A clamp's grip on thin sheet is set by the pack of shims under its moving finger. This is the pack's base piece; thinner leaves lie on it.
- The pack is 3 mm thick in all. It must allow steps of 0.5 mm, down to 2 mm.
- The finger's seat is 22 mm wide. One M8 screw passes through its middle, with a 6 mm dowel 11 mm to each side.
- The dowels stand 14 mm out of the seat.
- The finger swings through up to 110° in a second, over the robot's working area. Nothing may fall out if the screw works loose.
- The finger is taken off to change the pack.
- No rust.
- 24 a year, one for each clamp.

Since the finger comes off anyway, the shim needs no open slots. It has closed holes and is threaded onto the dowels. Even with a loose screw it can't leave the pack while the finger is on.

The holes are 9 mm for the screw and 6.6 mm for the dowels, so they clear both and leave the locating to the dowels' own seats. 3.2 mm remains between the holes.

At 2 mm it makes up the part of the pack that always stays. The last millimetre is left for two leaves of 0.5 mm, which give the steps.

The plate is 38 x 22 mm with 1 mm corners, as wide as the seat. It is laser-cut from stainless sheet of that thickness and tumbled, since a burr would add to the pack and change the grip.

CAD program (build123d, mm):

```python
"""Grip shim."""

from build123d import *

RIGHT = (1, 0, 0)
CLEARANCE = {4: 4.5, 5: 5.5, 6: 6.6, 8: 9, 10: 11}
GRIP_PACK = (2, 0.5, 0.5)
SHORT_PITCH = 11
SHIM_WIDE = 22
SHORT_SHIM = 38


def short_row(centre, along):
    """Dowel, screw, dowel: the screw's place and the dowels'."""
    c, a = Vector(centre), Vector(along)
    return [c], [c - a * SHORT_PITCH, c + a * SHORT_PITCH]


def leaf(length, row, thick):
    """One of the pack that sets a clamp's grip; it is threaded on the dowels, and can't drop out."""
    with BuildSketch() as shape:
        RectangleRounded(length, SHIM_WIDE, 1)
        for points, d in zip(row((0, 0, 0), RIGHT), (CLEARANCE[8], CLEARANCE[6])):
            with Locations(*points):
                Circle(d / 2, mode=Mode.SUBTRACT)
    extrude(shape.sketch, amount=thick)


with BuildPart() as piece:
    leaf(SHORT_SHIM, short_row, max(GRIP_PACK))

result = piece.part
```
